The hand of a pipetting robot needs a skeleton. Datum: the end face of the wrist, on the arm's axis; distances in mm forward and up.

- Wrist: four M3 threads at ±18 sideways and ±9 up. A 13 mm cable bush sits 13 up.
- A gripper plate, 54 wide, has M3 threads in both edges, 15 and 26 forward, 33 down.
- A thumb turns on a 4 mm cross pin, 41 forward and 18 up. It loads the pin with up to 170 N.
- The thumb's servo hangs on the right, on four M2.5 threads 8 and 30 forward, 51 and 86 up.
- A front cover takes screws from both sides, 34 forward, 25 and 37 up. The outer covers need an M3 thread on each side, 45 forward and 17 down.
- Pressing on a tip puts 25 N upward, 69 forward.

150 a year.

Everything fixes to the wrist face or to two parallel sides, so the skeleton is a channel: one back and two flanks, 54 mm apart inside. I laser-cut it from 2 mm stainless 304 and bend it twice, with a 2 mm inner radius. Milling the same shape would turn most of a block into chips.

The tip load gives 25 x 69 = 1.7 N m at the wrist. Over screw rows 18 mm apart, that is 96 N a row, or 48 N a screw. Even if one flank took all of the thumb pin's 170 N, the bearing pressure would be 170 / (4.05 x 2) = 21 MPa.

The flanks run from 38 mm below the axis to 92 mm above it, to reach both the gripper plate and the servo. They step back above the thumb. The pin's holes are reamed to 4.05 mm after bending, so they line up. Holes of 4.2 mm take clinch nuts for the outer covers, as 2 mm sheet is thin for an M3 thread.

The model, in FreeCAD:

```python
"""Hand frame. X points forward and Z up; the wrist's end face is at x = 82, not at the origin."""

import math

import FreeCAD as App
import Part
from FreeCAD import Vector

X, Y, Z = Vector(1, 0, 0), Vector(0, 1, 0), Vector(0, 0, 1)
BOTH = (1, -1)
CLEAR = {2.5: 2.9, 3: 3.4}
SMALL_H = 34
SMALL_FACE_HOLES = [Vector(x, s * 11, 0) for x in (7, -28) for s in BOTH]
BUSH_D = 13
CHEEK_SCREW = Vector(127, 0, -17)
SHEET_T = 2
WEB_X = 82
FRAME_W = 54
WEB_SCREWS = [Vector(WEB_X, a * 18, b * 9) for a in BOTH for b in BOTH]
WEB_HOLE = Vector(WEB_X, 0, 13)
PALM_Z, PALM_T = -36, 6
PALM_SCREWS = [Vector(x, 0, PALM_Z + PALM_T / 2) for x in (97, 108)]
THUMB_PIN = Vector(123, 0, 18)
CRANK_AT = Vector(101, 0, 58)
THUMB_SERVO = App.Placement(
    CRANK_AT + Vector(0, (SMALL_H - FRAME_W) / 2, 0),
    App.Rotation(Vector(0, 0, -1), Vector(-1, 0, 0), Y),
)
FACE_SCREWS = [Vector(116, 0, z) for z in (25, 37)]


def holes(points, way, d, depth):
    return [Part.makeCylinder(d / 2, depth, p, way) for p in points]


def outline(corners):
    """A face from (x, y) or (x, y, radius) corners."""
    points = [Vector(c[0], c[1], 0) for c in corners]
    arcs = []
    for i, corner in enumerate(corners):
        p = points[i]
        if len(corner) == 2:
            arcs.append((p,))
            continue
        r = corner[2]
        a = (points[i - 1] - p).normalize()
        b = (points[(i + 1) % len(points)] - p).normalize()
        half = a.getAngle(b) / 2
        reach = r / math.tan(half)
        middle = (a + b).normalize() * (r / math.sin(half) - r)
        arcs.append((p + a * reach, p + middle, p + b * reach))

    edges = []
    for i, arc in enumerate(arcs):
        edges.append(Part.makeLine(arcs[i - 1][-1], arc[0]))
        if len(arc) == 3:
            edges.append(Part.Arc(*arc).toShape())
    return Part.Face(Part.Wire(edges))


side = FRAME_W / 2 + SHEET_T
inner = side - SHEET_T

# Section of bent sheet; the inner radius is SHEET_T
section = outline([
    (140, side), (WEB_X, side, 2 * SHEET_T), (WEB_X, -side, 2 * SHEET_T), (140, -side),
    (140, -inner), (WEB_X + SHEET_T, -inner, SHEET_T), (WEB_X + SHEET_T, inner, SHEET_T), (140, inner),
])
sheet = section.translated(Vector(0, 0, -100)).extrude(Vector(0, 0, 200))

profile = outline([
    (80, -26), (88, -26), (92, -38, 2), (132, -38, 2), (132, -11, 2), (128, -5, 2), (128, 21, 3),
    (122, 27, 3), (122, 42, 2), (115.5, 43.5), (115.5, 92, 2), (86.5, 92, 2), (86.5, 70), (80, 70),
])
profile = profile.rotated(Vector(0, 0, 0), X, 90).translated(Vector(0, -side, 0))
frame = sheet.common(profile.extrude(Vector(0, 2 * side, 0)))

to_side = Vector(0, -side, 0)
cuts = holes(WEB_SCREWS, X, CLEAR[3], SHEET_T)
cuts += holes([WEB_HOLE], X, BUSH_D + 1, SHEET_T)
cuts += holes([p + to_side for p in PALM_SCREWS + FACE_SCREWS], Y, CLEAR[3], 2 * side)
cuts += holes([CHEEK_SCREW + to_side], Y, 4.2, 2 * side)
cuts += holes([THUMB_PIN + to_side], Y, 4.05, 2 * side)
cuts += holes([THUMB_SERVO.multVec(p) for p in SMALL_FACE_HOLES], Vector(0, -1, 0), CLEAR[2.5], side)

result = frame.cut(cuts).removeSplitter()
Part.show(result)
```
